A toy quadcopter has no switch: its owner starts and stops it by joining and pulling apart a two-pole connector that hangs on short leads under the tail. The socket half is a bought housing, 6.4 x 3.8 mm and 13 mm long, too small to hold well, and this piece must give fingers a better grip round its mouth end without covering the mouth or the rear, where the leads leave. It has to go on by hand after the leads are crimped, adds to a craft where grams count, and is needed 100,000 times a year.

A sleeve round the housing is enough. I make it 10 x 7.4 mm outside, which adds 1.8 mm on each side of the housing, and 7 mm long, so that it ends flush with the mouth and leaves 6 mm of housing free at the rear. The corners are rounded by 1 mm.

It is moulded in ABS as an open tube. The housing enters mouth first at the rear end, where a lead-in guides it. Over the first 3 mm two crush ribs on each side grip it by 0.1 mm. The rest of the bore is 0.3 mm over size at the mouth, so a hand can push it home. Friction alone holds the sleeve, without glue or a latch, so whether it stays put when the plug is pulled is to be tested.

CAD program (CadQuery, mm):

```python
"""Socket shroud."""

import cadquery as cq

SLIP, GRIP, LEAD_IN = 0.05, 0.1, 0.3  # a push fit's seat is SLIP over size, and its crush ribs are GRIP under
CRUSH_RIB_D, CRUSH_RIB_L = 0.6, 3  # short, so that a hand pushes the fit home
JST_W = 6.4
JST_T = 3.8
SHROUD_W, SHROUD_T, SHROUD_L, SHROUD_GRIP = 10, 7.4, 7, 3


def crush_ribs(points, mouth, depth):
    """Ribs at the floor of a seat along +z, each with a ramp toward the mouth."""
    start = max(depth - CRUSH_RIB_L, 2 * LEAD_IN)
    plane = cq.Workplane("XY", origin=(0, 0, mouth + start))
    ribs = plane.pushPoints(points).circle(CRUSH_RIB_D / 2).extrude(depth + 1 - start)
    ramps = plane.pushPoints(points).circle(CRUSH_RIB_D / 2).extrude(-LEAD_IN, taper=25)
    return ribs.union(ramps)


def box_seat(width, height, mouth, depth):
    """A four-sided seat along +z, with a lead-in at its mouth."""
    plane = cq.Workplane("XY", origin=(0, 0, mouth))
    lead_in = plane.rect(width + 2 * LEAD_IN, height + 2 * LEAD_IN).extrude(LEAD_IN, taper=45)
    return plane.rect(width, height).extrude(depth).union(lead_in)


def ribbed_box(width, height, mouth, depth, slip=SLIP):
    """A four-sided seat that grips on two crush ribs a side."""
    x, y, sunk = (width + slip) / 2, (height + slip) / 2, (CRUSH_RIB_D - GRIP - slip) / 2
    points = [at for a in (1, -1) for b in (1, -1) for at in ((a * (x + sunk), b * y / 2), (a * x / 2, b * (y + sunk)))]
    return box_seat(2 * x, 2 * y, mouth, depth).cut(crush_ribs(points, mouth, depth))


profile = cq.Sketch().rect(SHROUD_W, SHROUD_T).vertices().fillet(1)
shroud = cq.Workplane("XY").placeSketch(profile).extrude(-SHROUD_L, taper=1)
shroud = shroud.cut(ribbed_box(JST_W, JST_T, -SHROUD_L, SHROUD_GRIP))
window = cq.Workplane("XY").rect(JST_W + 0.3, JST_T + 0.3).extrude(SHROUD_GRIP - SHROUD_L, taper=1)
shroud = shroud.cut(window)

result = shroud
```
